- Top crossbar of a weight-stack tower; the rope's last pulley hangs from it.
- Fits between two posts whose facing sides are 536 mm apart and 120 mm deep. Its top is level with theirs. Datum: midway between the posts.
- The pulley's two 5 mm cheeks, 29 mm apart, are welded under it along its length, from 13 mm left to 53 mm right of the datum, astride its centreline.
- The pulley pulls 1.34 kN down and 1.0 kN toward the right-hand post.
- A plastic cap is held on top by two M6 screws, 161 mm either side of the datum.
- Load repeats at every lift, 100,000 times at full weight.
- Quantity: 300 a year.

As a beam this bar has an easy life. Even with the 1.34 kN at mid-span, 180 N·m on a 50 × 120 mm tube laid flat gives about 8 MPa. The trouble is local. The cheeks stand near the middle of the wide lower wall, far from the side walls, and that wall bends at every lift. I therefore use a 4 mm wall. Compared with 2.5 mm it cuts the wall's bending stress by (4 / 2.5)², about 2.6 times.

Laid flat, the tube is as deep as the posts, and both ends are cut square at 536 mm. Two 9 mm holes in the top face take M6 rivet nuts for the cap, since the inside is shut once the ends are welded.

It is S235, sawn, drilled, MIG welded and powder coated. Only the holes tell top from bottom, so the welding jig needs pins for them.

The model, in FreeCAD:

```python
"""Head tube: the origin is the datum at mid-height, z runs toward the right-hand post, and the top faces -x."""

import FreeCAD as App
import Part
from FreeCAD import Vector

TUBE_W, TUBE_D, CORNER = 50, 120, 5
RIVET_NUT = (9, 6, 12)  # M6 with a flush head
HALF_W = TUBE_W / 2
SIDES = -1, 1
TOWER_POST = 293
CROSS_TUBE = (TUBE_W, TUBE_D, 4)
TOWER_IN = TOWER_POST - HALF_W
TRAY_X = 161


def rounded_bar(z0, z1, w, h, radius):
    """Bar along z with rounded corners."""
    bar = Part.makeBox(w, h, z1 - z0, Vector(-w / 2, -h / 2, z0))
    corners = [e for e in bar.Edges if abs(e.tangentAt(e.FirstParameter).z) > 0.9]
    return bar.makeFillet(radius, corners)


def box_tube(z0, z1, size):
    """Box tube along z."""
    w, h, wall = size
    bore = rounded_bar(z0, z1, w - 2 * wall, h - 2 * wall, CORNER - wall)
    return rounded_bar(z0, z1, w, h, CORNER).cut(bore)


piece = box_tube(-TOWER_IN, TOWER_IN, size=CROSS_TUBE)
holes = [
    Part.makeCylinder(
        RIVET_NUT[0] / 2,
        CROSS_TUBE[2],
        Vector(-HALF_W, 0, s * TRAY_X),
        Vector(1, 0, 0),
    )
    for s in SIDES
]

result = piece.cut(holes)
Part.show(result)
```
